The lid of a spraying drone's body keeps rain, spray and rinsing water off the electronics and comes off for service; 2,000 are needed a year. Heights count from the arm axis and plan positions from the body's centre, nose toward −y. The body's rim is symmetrical, with corners at x, y = (0, −163), (37, −137), (100, −101), (120, −74), (120, −40), (137, −33), (137, 33), (120, 40), (120, 74), (100, 101) and (37, 137) mm. It lies at 26 mm and falls 11 mm from y = −119 to the nose. A sponge seal 3.2 mm wide and 3.6 mm high lies on it and should be squeezed to 2.4 mm. Six M3 standoffs, 5.6 mm across, end at 30.5 mm, on a 125 mm radius every 60° from +x. Electronics and leads reach 54 mm near the centre, and nothing may rise above 120 mm. It stands in full sun.

Sun, spray and a shaped lid point to injection moulded ASA, which weathers well without paint. The wall is about 2.2 mm.

The crown rises to 69 mm, which clears the 54 mm of leads. Beside it the shoulders step down toward the tail, and creases stiffen a thin wall better than a flat would.

Six bosses, 10.5 mm across at the foot, stand directly on the standoffs. The screws therefore clamp plastic on metal, and the seal's gap stays at 2.4 mm as long as that plastic is not crushed. Round the 3.4 mm hole a standoff's end bears on 15.5 mm², so the screws are tightened to 0.2 N m only: that gives about 330 N and 21 MPa, while 0.5 N m would give 54 MPa, and ASA yields near 45 MPa, or less in the sun. Each boss has a 3 mm floor with a 3.4 mm hole, at the bottom of a recess for the screw head and a sealing washer.

A rebate along the edge holds the sponge, and its outer lip hangs 2.5 mm below the rim, so water running down the lid drips outside the joint. The lip follows the fall toward the nose. The bosses and their recesses are drafted by 1° to leave the mould.

CAD program (build123d, mm):

```python
"""Canopy."""

import math
from build123d import *

ARM_ANGLES = (0, 60, 120, 180, 240, 300)
M3_CLEAR = 3.4
DRAFT = 1
FACE_R, FACE_HALF = 137, 36      # the six flats that the arms pass through
NOSE_Y, FLANK_X, FLANK_Y = -163, 120, 74
RIM_Z = 26
NOSE_DROP = 11                   # the seam falls toward the nose
CANOPY_WALL = 2.2
GASKET_T = 2.4
CANOPY_SCREW_R, CANOPY_SEAT_Z = 125, 33.5
HOOD = ((-161, 20, 14, 19), (-140, 50, 22, 34), (-112, 63, 37, 49), (-60, 66, 55, 64), (0, 65, 61, 69), (55, 59, 58, 65), (100, 49, 45, 52), (134, 38, 26, 30))
SHOULDER = ((-114, 56, 29, 32, 0), (-85, 80, 40, 50, 0), (-35, 104, 50, 64, 0), (-27, 105, 51, 65, 31), (-19, 105, 46, 59, 33), (34, 104, 45, 57, 0), (48, 86, 47, 55, 0),
            (90, 72, 39, 44, 0), (118, 54, 29, 31, 0))
UPPER_T = 1.5
CLAMP_H = 19
PLATE_TOP = CLAMP_H + UPPER_T
STANDOFF_H = 10
SUB, CUT = Mode.SUBTRACT, Mode.INTERSECT
UP, DOWN = (0, 0, 1), (0, 0, -1)


def sin(a): return math.sin(math.radians(a))


def cos(a): return math.cos(math.radians(a))


def tan(a): return math.tan(math.radians(a))


def polar(r, a): return (r * cos(a), r * sin(a))


def swung(p, a): return (p[0] * cos(a) - p[1] * sin(a), p[0] * sin(a) + p[1] * cos(a))


def mirrored(half): return half + [(-x, y) for x, y in half[::-1] if abs(x) > 1e-6]


def area(points):
    return sum(a[0] * b[1] - a[1] * b[0] for a, b in zip(points, points[1:] + points[:1])) / 2


def inset(points, by):
    """The polygon with every side moved inward."""
    out, by = [], math.copysign(1, area(points)) * by
    for a, p, b in zip(points[-1:] + points[:-1], points, points[1:] + points[:1]):
        u, v = (Vector(p) - Vector(a)).normalized(), (Vector(b) - Vector(p)).normalized()
        k = by / (1 + u.dot(v))
        out.append((p[0] - k * (u.Y + v.Y), p[1] + k * (u.X + v.X)))
    return out


def shape(points, plane=Plane.XY, radius=0):
    """A polygon as a sketch, with rounded corners if a radius is given."""
    points = list(points)
    with BuildSketch(plane) as sketch:
        Polygon(*(points if area(points) > 0 else points[::-1]), align=None)
        if radius:
            fillet(sketch.vertices(), radius)
    return sketch.sketch


def slab(points, plane, depth, draft=0, radius=0, both=False, mode=Mode.ADD):
    """Extrudes a polygon from its plane, to the side that the depth's sign gives; the draft narrows it."""
    for way in (1, -1) if both else (math.copysign(1, depth),):
        face = shape([(u, way * v) for u, v in points], Plane(plane.origin, plane.x_dir, plane.z_dir * way), radius)
        extrude(face, abs(depth), taper=draft, mode=mode)


def turned(profile, at=(0, 0, 0), way=UP, mode=Mode.ADD):
    """Revolves (radius, height) points about the line from at along way."""
    frame = Plane(at, z_dir=way)
    revolve(shape(profile, Plane(frame.origin, frame.x_dir, -frame.y_dir)), Axis(at, way), mode=mode)


def pin(at, way, d, length, draft=0, mode=Mode.ADD):
    """A round boss or hole of diameter d where it starts."""
    turned([(0, 0), (d / 2, 0), (d / 2 - length * tan(draft), length), (0, length)], at, way, mode)


def ring(points):
    return Wire.make_polygon([Vector(p) for p in points])


def facets(*rings):
    """A solid with straight sides through closed rings of points."""
    return Solid.make_loft([ring(r) for r in rings], ruled=True)


def at_height(points, z):
    return [(x, y, z) for x, y in points]


NOSE_BREAK = -FACE_R * sin(60)


def drop(y):
    """How far the seam lies below the rim at this y."""
    return NOSE_DROP * max(0, (NOSE_BREAK - y) / (NOSE_BREAK - NOSE_Y))


def outline(by=0, nose=True):
    """The body's plan at the rim, moved inward by so much."""
    flat = lambda a, *ys: [swung((FACE_R, y), a) for y in ys]
    front = [(0, NOSE_Y), *flat(-60, -FACE_HALF, 0, FACE_HALF)] if nose else flat(-60, -FACE_HALF, FACE_HALF)
    half = [*front, (FLANK_X, -FLANK_Y), (FLANK_X, -FACE_HALF - 4), *flat(0, -FACE_HALF + 3, FACE_HALF - 3), (FLANK_X, FACE_HALF + 4), (FLANK_X, FLANK_Y), *flat(60, -FACE_HALF, FACE_HALF)]
    return inset(mirrored(half), by)


def seam_ring(by, z, size=1):
    return [(x * size, y * size, z - drop(y0) * size ** 4) for (x, y), (_, y0) in zip(outline(by), outline())]


def over_seam(rise, reach=260):
    """All that lies above the seam, raised by so much."""
    z = RIM_Z + rise
    with BuildPart() as part:
        slab([(-reach, z - drop(-reach)), (NOSE_BREAK, z), (reach, z), (reach, 150), (-reach, 150)], Plane.YZ, 2 * reach)
    return Pos(-reach, 0, 0) * part.part


def hood_section(y, half, edge, crown):
    flank = [Vector(half + 15, y, edge - 19), Vector(half, y, edge)]
    bow, ridge = Vector(half / 2, y, edge + 0.66 * (crown - edge)), Vector(0, y, crown)
    left = lambda p: Vector(-p.X, p.Y, p.Z)
    return Wire([Edge.make_line(*flank), Edge.make_three_point_arc(flank[1], bow, ridge), Edge.make_three_point_arc(ridge, left(bow), left(flank[1])),
                 Edge.make_line(left(flank[1]), left(flank[0])), Edge.make_line(left(flank[0]), flank[0])])


def canopy_top(wall):
    """The hood and the stepped shoulders beside it, lowered by a wall."""
    sink = lambda y: wall * (1 + 0.2 * (abs(y) > 90))
    with BuildPart() as part:
        add(Solid.make_loft([hood_section(y, half - 0.4 * wall, edge - sink(y), crown - sink(y)) for y, half, edge, crown in HOOD]))
        add(facets(at_height(outline(0.5 + 1.6 * wall), 0), at_height(outline(4 + 1.6 * wall), 80)), mode=CUT)
        halves = [[(half + 13 - 0.6 * wall, y, edge - 17), (half - 0.6 * wall, y, edge), (40, y + aft, crown)] for y, half, edge, crown, aft in SHOULDER]
        add(facets(*[[(s * x, y, z - 1.1 * wall) for s in (1, -1) for x, y, z in half[::s]] for half in halves]))
    return part.part


def canopy_form(wall):
    """The canopy's outer form, or the room under a wall."""
    with BuildPart() as part:
        add(facets(at_height(outline(-2.8 + wall), 0), seam_ring(-2.3 + wall, RIM_Z + 3 - wall / 2), seam_ring(1 + wall / 2, RIM_Z + 5 - wall),
                   seam_ring(0, RIM_Z + 10 - wall, 0.88), at_height([(x / 2, y / 2) for x, y in outline()], RIM_Z + 16 - wall)))
        add(canopy_top(wall))
    return part.part


with BuildPart() as part:
    add(canopy_form(0))
    add(over_seam(-2.5), mode=CUT)
    with BuildPart(mode=SUB):
        add(facets(at_height(outline(3.9), 0), seam_ring(4.4, RIM_Z + 3.2), seam_ring(0, RIM_Z + 10 - CANOPY_WALL, 0.88),
                   at_height([(x / 2, y / 2) for x, y in outline()], RIM_Z + 16 - CANOPY_WALL)))
        add(canopy_top(CANOPY_WALL))
        with BuildPart(mode=SUB):                            # bosses that stand on the upper plate's standoffs
            for a in ARM_ANGLES:
                pin((*polar(CANOPY_SCREW_R, a), PLATE_TOP + STANDOFF_H), UP, 10.5, 25, -DRAFT)
    with BuildPart(mode=SUB):                                # the rebate that holds the gasket
        add(facets(at_height(outline(-0.9), 0), at_height(outline(-0.3), 30)))
        add(over_seam(GASKET_T), mode=SUB)
    with BuildPart(mode=SUB):
        for a in ARM_ANGLES:
            pin((*polar(CANOPY_SCREW_R, a), CANOPY_SEAT_Z), UP, 7.3, 25, -DRAFT)
            pin((*polar(CANOPY_SCREW_R, a), CANOPY_SEAT_Z), DOWN, M3_CLEAR, 3)

result = part.part
```
